- Removable side wall of an electrical cabinet, 600 deep and 2000 high on a 100 mm plinth. Two per cabinet make 1,200 a year.
- It lies flush in a welded frame whose visible edge leaves an opening of 578 x 1978 mm.
- Eight threaded M6 bosses on the frame end 3 mm behind the outside face. They stand 270 mm either side of the panel's middle, at 187.5, 837.5, 1362.5 and 2012.5 mm above the floor.
- The button-head screws have heads 10.5 mm across and 3.3 mm high, which may stand out at most 2 mm.
- Hollow rubber seals, 7 mm wide and 15.5 mm high when free, are glued to the inner face. They press on the frame 14 mm behind the outside face. The middles of the upright ones run 38.5 mm from the cabinet's edges.
- An M6 earth stud is welded inside.
- IP31 in dusty rooms, -5 to 45 C.

A large flat cover must close on its seals evenly and come off for service. I cut it from 1.5 mm steel and fold its edges. At 1,200 a year a blanking die of this size would not pay, and only the dimples need a small punch. Steel also takes the welded earth stud.

The sheet is 570 x 1962 mm, which leaves 4 mm to the frame at each side and 8 mm at head and foot. Flanges 10 mm deep stiffen all four edges and stop 4 mm short of the frame's sealing face, so only the seals touch it.

At each screw the sheet is dimpled 1.5 mm. Its back then meets the boss 3 mm behind the face while the panel lies flush. The bosses, and not the fitter's torque, set the seal's height at 12.5 mm, a squeeze of 3 mm. The dimple's floor is 11 mm across and takes the screw head, which stands out 1.8 mm where it would otherwise stand out 3.3.

The dimples stand 273 mm either side of the middle, 3 mm further out than the brief's bosses. Each spreads to 14 mm across at the inner face; at 270 mm it would run 2 mm under the upright seal's foot, which could not lie flat there and might leak. At 273 mm there is 1 mm to the seal and 1.5 mm to the bend of the flange. I ask the frame's designer to move the bosses out 3 mm to match. The screw holes have only 0.3 mm of play all round, so this panel does not fit bosses at 270 mm. So near the bend, the dimples must be pressed after the edges are folded; before, they would lie partly in the mouth of the folding die, about 12 mm wide for this sheet, and be pulled out of shape. Their own die has 3.5 mm of room beside the flange.

The model, in build123d:

```python
"""Side panel. The origin is the middle of its outside face, 1100 mm above the floor; y points up and z out of the cabinet."""

from math import acos, tan
from build123d import *

DEPTH = 600
SHEET, SHEET_R = 1.5, 2
PANEL_IN, PANEL_H = 15, 1962
PANEL_FLANGE = 10
PANEL_SCREW_IN, PANEL_SCREW_Z = 27, (-912.5, -262.5, 262.5, 912.5)  # the dimples clear the upright seals by 1; the frame's bosses must match
DIMPLE_D, DIMPLE_H = 11, 1.5
CLEAR = {2.9: 3.2, 3.9: 4.5, 4: 4.5, 4.8: 5.5, 5: 5.5, 5.5: 6, 6: 6.6, 8: 9, 10: 11, 12: 13.5}
CUT = Mode.SUBTRACT
XY, XZ, YZ = Plane.XY, Plane.XZ, Plane.YZ
SIDES = (-1, 1)


def prism(shape, start, end, plane=XY, mode=Mode.ADD, draft=0):
    """Extrudes a sketch between two heights over a plane; with draft it narrows toward the end."""
    way = plane.z_dir if end > start else -plane.z_dir
    faces = [f if f.normal_at().dot(way) > 0 else -f for f in (plane.offset(start) * shape).faces()]
    extrude(faces, amount=abs(end - start), dir=way, taper=draft, mode=mode)


def discs(d, points=((0, 0),)):
    with BuildSketch() as sketch:
        with Locations(*points):
            Circle(d / 2)
    return sketch.sketch


def drill(d, points, start, end, plane=XY):
    prism(discs(d, points), start, end, plane, CUT)


def strip(points, t, r):
    """Section of a sheet of thickness t that is bent along a middle line, with inside radius r."""
    points = [Vector(p) for p in points]
    ways = [(b - a).normalized() for a, b in zip(points, points[1:])]
    normals = [Vector(-w.Y, w.X) for w in ways]
    edges = [Edge.make_line(points[k] - normals[k] * t / 2, points[k] + normals[k] * t / 2) for k in (0, -1)]
    for off in (-t / 2, t / 2):
        last = points[0] + normals[0] * off
        for corner, a, b, m, n in zip(points[1:], ways, ways[1:], normals, normals[1:]):
            hand = 1 if a.cross(b).Z > 0 else -1
            centre = corner - a * (r + t / 2) * tan(acos(a.dot(b)) / 2) + m * hand * (r + t / 2)
            arc = [centre + v * (off - hand * (r + t / 2)) for v in (m, (m + n).normalized(), n)]
            edges += [Edge.make_line(last, arc[0]), Edge.make_three_point_arc(*arc)]
            last = arc[2]
        edges.append(Edge.make_line(last, points[-1] + normals[-1] * off))
    return Face(Wire.combine(edges)[0])


def fold(points, t, r, start, end, plane=XY):
    prism(strip(points, t, r), start, end, plane)


def channel(w, leg, t):
    """Middle line of a U, w wide outside, with its back on y = 0 and its legs toward -y."""
    return [(t / 2 - w / 2, -leg), (t / 2 - w / 2, -t / 2), (w / 2 - t / 2, -t / 2), (w / 2 - t / 2, -leg)]


def pan(w, h, flange, t, r):
    """A sheet with its face on z = 0 and four edges folded toward -z."""
    fold(channel(w, flange, t), t, r, t + r - h / 2, h / 2 - t - r, XZ)
    fold(channel(h, flange, t), t, r, t + r - w / 2, w / 2 - t - r, YZ)


def panel_screws(span):
    return [(s * (span / 2 - PANEL_SCREW_IN), z) for s in SIDES for z in PANEL_SCREW_Z]


span = DEPTH

screws = panel_screws(span)
with BuildPart() as part:
    pan(span - 2 * PANEL_IN, PANEL_H, PANEL_FLANGE, SHEET, SHEET_R)
    with Locations(*[(x, y, -SHEET - DIMPLE_H / 2) for x, y in screws]):
        Cone(DIMPLE_D / 2, DIMPLE_D / 2 + DIMPLE_H, DIMPLE_H)
    with Locations(*[(x, y, -DIMPLE_H / 2) for x, y in screws]):
        Cone(DIMPLE_D / 2, DIMPLE_D / 2 + DIMPLE_H, DIMPLE_H, mode=CUT)
    drill(CLEAR[6], screws, -SHEET - DIMPLE_H, 0)

result = part.part
```
